Background: a motor's power lead leaves a plastic outlet through a round hole. The outlet is later filled with liquid epoxy from behind, and coolant splashes the front.
- Hole: 9.4 mm diameter, through a wall 4 mm thick.
- Lead: round, 7 mm, with a smooth jacket.
- Needed: 30,000 a year, each pushed in from the front by hand.
- It must keep resin in and coolant out, and must not slip back out while the lead is drawn through.
- In front of the wall, the motor's side lies 6.6 mm from the lead's axis.

Both jobs are sealing a ring-shaped gap of 1.2 mm, so I compression-mould a bush in NBR, which resists oily coolant. Its wall is 1.45 mm thick, with a 7 mm bore and 9.9 mm outside, so the hole squeezes it by 17 % onto the jacket, along the full 4 mm.

It has to stay in place from both sides. In front, a collar 10.8 mm across and 1.2 mm thick stops it at the wall, and clears the motor's side by 1.2 mm. Behind, a bead 0.2 mm high snaps out past the wall. From the bead the end tapers to 9.2 mm, smaller than the hole, so that it starts by hand.

The mould parts at the collar's shoulder, which keeps flash off the sealing band.

CAD program (FreeCAD, mm):

```python
"""Power bush."""

import FreeCAD as App
import Part
from FreeCAD import Vector

PLAY = 0.1
BUSH_COLLAR = 1.2
BUSH_L, BUSH_SQUEEZE, BEAD_L, BEAD_H = 4, 0.5, 1.2, 0.2  # the bead snaps behind the outlet's wall
POWER_LEAD = 7
POWER_COLLAR_D = 10.8
POWER_BORE = 9.4


def half_section(*points):
    """A profile of (radius, z) points, to revolve about z."""
    corners = [Vector(x, 0, z) for x, z in points]
    return Part.Face(Part.makePolygon(corners + corners[:1]))


lead = POWER_LEAD
bore = POWER_BORE
collar = POWER_COLLAR_D
wall = BUSH_L

r, end = (bore + BUSH_SQUEEZE) / 2, -wall - BEAD_L
profile = half_section((lead / 2, BUSH_COLLAR), (collar / 2 - 0.3, BUSH_COLLAR), (collar / 2, BUSH_COLLAR - 0.3), (collar / 2, 0), (r, 0), (r, -wall),
                       (r + BEAD_H, -wall), (r + BEAD_H, -wall - BEAD_L / 3), (bore / 2 - PLAY, end), (lead / 2, end))
seal = profile.revolve(Vector(0, 0, 0), Vector(0, 0, 1), 360)

result = seal
Part.show(result)
```
